Between a cabinet floor and a cable tray, a bundle of cables drops past turning machinery. Design the guard that keeps them apart. x is across the vehicle, y along it, z up from the rail top.

- Cables fall between x = -90 and 215, and between y = -850 and -770.
- In the tray they are tied down and run along x, up to z = 18. They must pass under the guard's sides.
- A 40 mm axle turns at y = -891, z = 100, along x.
- A drive chain runs along y, its near side at x = 257.
- The tray's front wall, which will carry the guard, has its outer face at y = -855 and its top at z = 15.
- The cabinet floor's underside is at z = 207, with cable frames that stand out a little below it.
- Fitters must be able to lay cables in from the side toward y = -760.
- No load but the cables' own weight and shaking.
- One per vehicle, 350 a year.

Three sides need a wall and the fourth must stay open, so the guard is a channel: one sheet of 2 mm DC01 with two folds. Laser cutting and a press brake make it without tooling.

The front wall laps 30 mm down the outside of the tray's wall and is welded to it. Its outer face is at y = -857, which leaves 14 mm to the turning axle. The side walls stand at x = -110 and 235. The second is 22 mm from the chain, and both leave about 20 mm beside the cables.

The sides start at z = 20, 5 mm above the tray's wall and 2 mm above the highest cable tied down in it. The top ends at z = 195, 12 mm under the cabinet floor, so the cable frames there have room.

The model, in CadQuery:

```python
"""Cable guard."""

import cadquery as cq

FRAME_TOP = 15
SHEET = 2
TRAY_Y = (-855, -760)
TRAY_LAP = 30
RISER_X, RISER_Z = (-110, 235), (20, 195)


def block(x, y, z):
    """A box between the given limits."""
    return cq.Workplane("XY", origin=(x[0], y[0], z[0])).box(x[1] - x[0], y[1] - y[0], z[1] - z[0], centered=False)


def make_cable_guard():
    """It stands on the cable tray, and keeps the cables that come down from the cabinet off the outer axle and the tandem chain."""
    front = TRAY_Y[0] - SHEET
    bend = 2 * SHEET  # outer radius; the inner one is SHEET

    # front and sides, bent from one sheet
    outer = block(RISER_X, (front, TRAY_Y[1]), RISER_Z).edges("|Z and <Y").fillet(bend)
    inner = (
        block((RISER_X[0] + SHEET, RISER_X[1] - SHEET), (TRAY_Y[0], TRAY_Y[1] + 10), (RISER_Z[0] - 1, RISER_Z[1] + 1))
        .edges("|Z and <Y")
        .fillet(bend - SHEET)
    )
    guard = outer.cut(inner)

    # front sheet below the sides, with a relief under each bend
    relief_z = RISER_Z[0] - SHEET
    lap = block(RISER_X, (front, TRAY_Y[0]), (FRAME_TOP - TRAY_LAP, relief_z))
    neck = block((RISER_X[0] + bend, RISER_X[1] - bend), (front, TRAY_Y[0]), (relief_z, RISER_Z[0]))
    return guard.union(neck.union(lap))


result = make_cable_guard()
```
